This part of a servo carries its gear axes' lower ends, motor and position sensor. Datum: output axis; z = 0 at the seam with the case below; +y toward the lead.
- Footprint 40.2 x 20.1 mm, y −30.2 to +10.0. Case screws 1.7 mm at x ±7.6, y +7.6 and −27.8.
- Output bearing 11 x 3, underside z −0.9, 370 N sideways.
- Bush 6 x 2 at y −10.95, underside z 0.3, 220 N.
- At y −20.1: motor face z 0.3, pilot 6.0, M1.6 screws at x ±6, pinion up to z 3.9. Above it, a pin insert 3 x 2.5, top z 7.8.
- A 16 mm wheel at y −10.95, z 2.4 to 3.2, meshes with that pinion. A hub of 9 mm bore turns round the insert.
- Seats true to 0.03 with the cover above, which joins at z 3.2.
- Sensor face z −7.1, bush 6.0, screws x ±6.5.
- Stop pin 2 mm, radius 6.5, down to z 2.55; stops ±95 degrees from +y, 264 N. It stands out of a 17.5 mm wheel, underside z 5.05.
- 20,000 a year.

Three axes, a motor and a sensor in one piece call for moulding, and PA6-GF30 is stiff enough for the bearing loads. A mould can't be relied on for 0.03 mm, so the bearing, bush and insert seats are finished by milling, together with the 0.8 mm register on top.

The hard spot is the insert above the motor pinion. A turret bridges the pinion: a wall about 1.1 mm thick, open toward the 16 mm wheel, with a cap that holds the insert. At 8.2 mm across it clears the 9 mm hub by 0.4 all round. The wheel overlaps the cap, so it goes in 1.6 mm aside and slides under.

The floor between motor and gears is 1.8 mm. Below, a boss with 1.5 mm of wall holds the bearing against a 0.8 mm shoulder, and a tower reaches down to the sensor. Two lugs stop the pin; they are cupped, which spreads its 264 N over more than a line.

CAD program (FreeCAD, mm):

```python
"""Gear deck. y counts from the middle of the case, z from the underside of the servo's bottom cover: the brief's datum lies at y 10.1, z 21.1."""

import math
import FreeCAD as App
import Part
from FreeCAD import Vector

LENGTH, WIDTH, CORNER = 40.2, 20.1, 1.0
DECK_Z = 21.1
COVER_Z = 24.3
DRAFT, CORE_DRAFT = 1.0, 0.6
SCREW_X, SCREW_Y, SCREW_HOLE = 7.6, 17.7, 2.1
SCREW_PILOT = 1.35
RIM = 0.9
REBATE_R = 1.8
REGISTER_PLAY = 0.05
REGISTER_H, GEAR_REGISTER_H, GEAR_REGISTER_PLAY = 0.6, 0.8, 0.02  # the close one sets the top cover on the deck
LEAD_IN, END_PLAY = 0.3, 0.1
OUTPUT_Y, LAST_CENTRES, CENTRES = 10.1, 10.95, 9.15
CENTRE_Y = OUTPUT_Y - LAST_CENTRES
MOTOR_Y = CENTRE_Y - CENTRES
STOP_ANGLE = 95
EDGE = 0.25
GEAR_ROOM_R = 9.05
BOSS_WALL = 1.5
FLOOR = 1.0
CORNER_BOSS_R = 2.05
MOTOR_D = 17.0
MOTOR_FACE = 21.4
MOTOR_PILOT_D = 6.0
MOTOR_PILOT_BORE = MOTOR_PILOT_D + 0.02  # in the deck, whose seats are milled from it
MOTOR_SCREW_X = 6.0
MOTOR_SCREW_D = 1.6
MOTOR_SCREW_Z = 23.0
DECK_TOP, DECK_FLOOR, DECK_ROOM_R = COVER_Z + GEAR_REGISTER_H, 23.2, 8.25
TURRET_R, TURRET_CAP_R, TURRET_ROOM_Z, TURRET_WALL_Z = 4.1, 2.65, 25.4, 27.4
GEAR_GAP, GEAR_1_SLIDE = 0.3, 1.6  # gear 1 is lowered beside its place and slides under the turret's cap
# Pins: bore, play, length. Inserts: bore, diameter, length
CENTRE_PIN, FAR_PIN = (2.0, 0.02, 15.0), (1.5, 0.03, 9.7)  # plain, and shut in between the floors of their seats
FAR_INSERT = (FAR_PIN[0], 3.0, 2.5)  # one at each end of the far pin
CENTRE_BUSH = (CENTRE_PIN[0], 6.0, 2.0)
SEAT_PRESS, INSERT_PROUD = 0.06, 0.1  # of inserts and bearings in nylon
CENTRE_BUSH_Z = MOTOR_FACE + CENTRE_BUSH[2]
FAR_INSERT_Z = 28.9
WHEEL_1 = (52, 0.3, -0.42)  # teeth, module, shift
LOWER_BEARING = (5, 11, 3)
LOWER_BEARING_Z = DECK_FLOOR - LOWER_BEARING[2]
SHOULDER_W = 0.8
OUTPUT_Z = 26.15
STOP_R = 6.5
STOP_D = 2.0
STOP_GRIP = 0.03
LUG_X, LUG_CUP, LUG_GAP = 5.3, 0.5, 0.2
SENSOR_FACE = 14.0
SENSOR_D = 8.8
SENSOR_EAR_X = 6.5
SENSOR_BUSH_D = 6.0
SENSOR_PILOT_L = 5.6
POST_D = 4.0
SCREWS = [(x, y) for y in (-SCREW_Y, SCREW_Y) for x in (-SCREW_X, SCREW_X)]


def polar(r, angle):
    return (r * math.cos(math.radians(angle)), r * math.sin(math.radians(angle)))


def tip_r(gear):
    teeth, module, shift = gear
    return module * (teeth / 2 + 1 + shift)


def inset(height, angle):
    """How far a wall with draft leans in over a height."""
    return height * math.tan(math.radians(angle))


def rounded_rectangle(width, length, r, z):
    x, y = width / 2, length / 2
    k = r * (1 - math.sqrt(0.5))
    return Part.Wire([curve.toShape() for curve in (
        Part.LineSegment(Vector(r - x, -y, z), Vector(x - r, -y, z)),
        Part.Arc(Vector(x - r, -y, z), Vector(x - k, k - y, z), Vector(x, r - y, z)),
        Part.LineSegment(Vector(x, r - y, z), Vector(x, y - r, z)),
        Part.Arc(Vector(x, y - r, z), Vector(x - k, y - k, z), Vector(x - r, y, z)),
        Part.LineSegment(Vector(x - r, y, z), Vector(r - x, y, z)),
        Part.Arc(Vector(r - x, y, z), Vector(k - x, y - k, z), Vector(-x, y - r, z)),
        Part.LineSegment(Vector(-x, y - r, z), Vector(-x, r - y, z)),
        Part.Arc(Vector(-x, r - y, z), Vector(k - x, k - y, z), Vector(r - x, -y, z)),
    )])


def slot(p, q, r):
    """The outline at distance r round the line from p to q."""
    along = (q - p).normalize() * r
    side = Vector(-along.y, along.x, 0)
    return Part.Wire([curve.toShape() for curve in (
        Part.Arc(q - side, q + along, q + side),
        Part.LineSegment(q + side, p + side),
        Part.Arc(p + side, p - along, p - side),
        Part.LineSegment(p - side, q - side),
    )])


def oval(r, z):
    """The room round the gear train: an end about the output and one about the motor."""
    return slot(Vector(0, MOTOR_Y, z), Vector(0, OUTPUT_Y, z), r)


def register(play, z):
    return rounded_rectangle(WIDTH - 2 * (RIM + play), LENGTH - 2 * (RIM + play), REBATE_R - play, z)


def corner_pads():
    """The four corners of the register, which enter the middle case's rebate."""
    size = 2 * CORNER_BOSS_R + 1
    corners = [Part.makeBox(size, size, REGISTER_H, Vector(x - size / 2, y - size / 2, DECK_Z - REGISTER_H)) for x, y in SCREWS]
    plate = Part.Face(register(REGISTER_PLAY, DECK_Z - REGISTER_H)).extrude(Vector(0, 0, REGISTER_H))
    return plate.common(Part.makeCompound(corners))


def turned(profile, y):
    """A solid of revolution about the upright axis at y, from points (r, z)."""
    points = [Vector(r, y, z) for r, z in profile]
    face = Part.Face(Part.makePolygon(points + points[:1]))
    return face.revolve(Vector(0, y, 0), Vector(0, 0, 1), 360)


def seat(d, mouth, floor, y):
    """The room for an insert or a bearing of diameter d, from its lead-in at z = mouth to its floor."""
    r, inward = (d - SEAT_PRESS) / 2, math.copysign(LEAD_IN, floor - mouth)
    return turned([(0, mouth), (r + LEAD_IN / 2, mouth), (r, mouth + inward), (r, floor), (0, floor)], y)


DECK_SEATS = [(LOWER_BEARING[1], DECK_FLOOR, LOWER_BEARING_Z, OUTPUT_Y),
              (CENTRE_BUSH[1], DECK_FLOOR, CENTRE_BUSH_Z - CENTRE_BUSH[2], CENTRE_Y),
              (FAR_INSERT[1], FAR_INSERT_Z - INSERT_PROUD, FAR_INSERT_Z - FAR_INSERT[2], MOTOR_Y)]


def stop_lugs(bearing, reach, wheel_y, wheel_r, z, height):
    """Two lugs, cupped for the stop pin. They lie between a bearing's way in, the wall at reach, and the room of a wheel."""
    along, across = polar(STOP_R, STOP_ANGLE)
    lugs = Part.makeBox(2 * reach, STOP_R, height, Vector(-reach, OUTPUT_Y + along - LUG_CUP - STOP_R, z))
    return lugs.cut([
        Part.makeBox(2 * LUG_X, LENGTH, height, Vector(-LUG_X, -LENGTH / 2, z)),
        Part.makeCylinder(bearing[1] / 2 + 0.05, height, Vector(0, OUTPUT_Y, z)),
        Part.makeCylinder(wheel_r, height, Vector(0, wheel_y, z)),
        Part.makeCylinder(STOP_D / 2 + STOP_GRIP, height, Vector(-across, OUTPUT_Y + along, z)),
        Part.makeCylinder(STOP_D / 2 + STOP_GRIP, height, Vector(across, OUTPUT_Y + along, z)),
    ])


def pinion_room():
    """The bore that takes the motor's pilot and runs on up under the turret's cap."""
    r = MOTOR_PILOT_BORE / 2
    return turned([(0, MOTOR_FACE), (r + LEAD_IN, MOTOR_FACE), (r, MOTOR_FACE + LEAD_IN), (r, DECK_FLOOR), (r - 0.12, TURRET_ROOM_Z),
                   (0, TURRET_ROOM_Z)], MOTOR_Y)


turret_top, boss_z = FAR_INSERT_Z - INSERT_PROUD, LOWER_BEARING_Z - LEAD_IN - FLOOR
gear_1_reach = tip_r(WHEEL_1) + GEAR_GAP

lean = inset(COVER_Z - DECK_Z, CORE_DRAFT)
deck = Part.makeLoft([rounded_rectangle(WIDTH, LENGTH, CORNER, DECK_Z),
                      rounded_rectangle(WIDTH - 2 * lean, LENGTH - 2 * lean, CORNER - lean, COVER_Z)], True, True)
gear_register = Part.Face(register(GEAR_REGISTER_PLAY, COVER_Z)).extrude(Vector(0, 0, GEAR_REGISTER_H - LEAD_IN))
gear_register_lead = Part.makeLoft([register(GEAR_REGISTER_PLAY, DECK_TOP - LEAD_IN),
                                    register(GEAR_REGISTER_PLAY + LEAD_IN, DECK_TOP)], True, True)
deck = deck.fuse([gear_register, gear_register_lead, corner_pads()]).removeSplitter()

# Well for the gears
lean = inset(DECK_TOP - DECK_FLOOR, CORE_DRAFT)
deck = deck.cut(Part.makeLoft([oval(DECK_ROOM_R - lean, DECK_FLOOR), oval(DECK_ROOM_R, DECK_TOP)], True, True))

# Underneath: a pad under the centre bush, the lower bearing's boss, the potentiometer's tower and the motor's recess
pad_z = DECK_Z - REGISTER_H
pad = Part.Face(slot(Vector(0, CENTRE_Y, pad_z), Vector(0, OUTPUT_Y, pad_z), CENTRE_BUSH[1] / 2 + BOSS_WALL)).extrude(Vector(0, 0, REGISTER_H))
boss = Part.makeCylinder(LOWER_BEARING[1] / 2 + BOSS_WALL, DECK_Z - boss_z, Vector(0, OUTPUT_Y, boss_z))
lean = inset(DECK_Z - SENSOR_FACE, CORE_DRAFT)
tower = Part.makeCone(SENSOR_D / 2 - lean, SENSOR_D / 2, DECK_Z - SENSOR_FACE, Vector(0, OUTPUT_Y, SENSOR_FACE))
ears = Part.makeLoft([slot(Vector(-SENSOR_EAR_X, OUTPUT_Y, z), Vector(SENSOR_EAR_X, OUTPUT_Y, z), r)
                      for z, r in ((SENSOR_FACE, POST_D / 2 - lean), (DECK_Z, POST_D / 2))], True, True)
deck = deck.fuse([pad, boss, tower.fuse(ears)]).removeSplitter()
deck = deck.cut(Part.makeCylinder(MOTOR_D / 2 + END_PLAY, MOTOR_FACE - DECK_Z + REGISTER_H, Vector(0, MOTOR_Y, DECK_Z - REGISTER_H)))
sensor = Vector(0, OUTPUT_Y, SENSOR_FACE)
deck = deck.cut(Part.makeCone(SENSOR_BUSH_D / 2 + 0.04, SENSOR_BUSH_D / 2 - 0.03, LOWER_BEARING_Z - SENSOR_FACE, sensor))
deck = deck.cut(Part.makeCone(SENSOR_BUSH_D / 2 + LEAD_IN, SENSOR_BUSH_D / 2, LEAD_IN, sensor))
for x in (-SENSOR_EAR_X, SENSOR_EAR_X):
    deck = deck.cut(Part.makeCone(SCREW_PILOT / 2 + 0.03, SCREW_PILOT / 2 - 0.03, SENSOR_PILOT_L, sensor + Vector(x, 0, 0)))

# Turret over the motor pinion, open toward gear 1
lean = inset(TURRET_WALL_Z - DECK_FLOOR, DRAFT)
turret = Part.makeCone(TURRET_R, TURRET_R - lean, TURRET_WALL_Z - DECK_FLOOR, Vector(0, MOTOR_Y, DECK_FLOOR))
turret.rotate(Vector(0, MOTOR_Y, 0), Vector(0, 0, 1), 90)  # the seam goes to the open side
open_y = CENTRE_Y - gear_1_reach
opening = Part.Face(Part.makePolygon([
    Vector(-WIDTH / 2, open_y, DECK_FLOOR),
    Vector(-WIDTH / 2, CENTRE_Y, DECK_FLOOR),
    Vector(-WIDTH / 2, CENTRE_Y, TURRET_WALL_Z),
    Vector(-WIDTH / 2, open_y - lean, TURRET_WALL_Z),
    Vector(-WIDTH / 2, open_y, DECK_FLOOR),
])).extrude(Vector(WIDTH, 0, 0))
deck = deck.fuse(turret.cut(opening)).removeSplitter()
turret_foot = [e for e in deck.Edges
               if abs(e.BoundBox.ZMin - DECK_FLOOR) < 0.01 and abs(e.BoundBox.ZMax - DECK_FLOOR) < 0.01
               and (e.CenterOfMass - Vector(0, MOTOR_Y, DECK_FLOOR)).Length < TURRET_R + 0.1]
deck = deck.makeFillet(EDGE, turret_foot)
cap = Part.makeCone(TURRET_CAP_R, TURRET_CAP_R - 0.05, turret_top - TURRET_ROOM_Z, Vector(0, MOTOR_Y, TURRET_ROOM_Z))
deck = deck.fuse(cap).removeSplitter()
deck = deck.cut(pinion_room())

# Seats, stop lugs and screw holes
for place in DECK_SEATS:
    deck = deck.cut(seat(*place))
deck = deck.cut(Part.makeCylinder(LOWER_BEARING[1] / 2 - SHOULDER_W, LEAD_IN, Vector(0, OUTPUT_Y, LOWER_BEARING_Z - LEAD_IN)))
lug_z, lug_foot = OUTPUT_Z - LUG_GAP, DECK_FLOOR - LEAD_IN
lugs = stop_lugs(LOWER_BEARING, GEAR_ROOM_R - GEAR_GAP, CENTRE_Y + GEAR_1_SLIDE, gear_1_reach, lug_foot, lug_z - lug_foot)
deck = deck.fuse(lugs).removeSplitter()
for x in (-MOTOR_SCREW_X, MOTOR_SCREW_X):
    top, down = Vector(x, MOTOR_Y, DECK_FLOOR + EDGE), Vector(0, 0, -1)
    deck = deck.cut(Part.makeCylinder(MOTOR_SCREW_D / 2 + 0.15, DECK_TOP - MOTOR_FACE, top, down))
    deck = deck.cut(Part.makeCylinder(MOTOR_SCREW_D + 0.15, DECK_FLOOR + EDGE - MOTOR_SCREW_Z, top, down))
for x, y in SCREWS:
    deck = deck.cut(Part.makeCone(SCREW_HOLE / 2 + 0.045, SCREW_HOLE / 2, DECK_TOP - DECK_Z + REGISTER_H, Vector(x, y, DECK_Z - REGISTER_H)))

result = deck.removeSplitter()
Part.show(result)
```
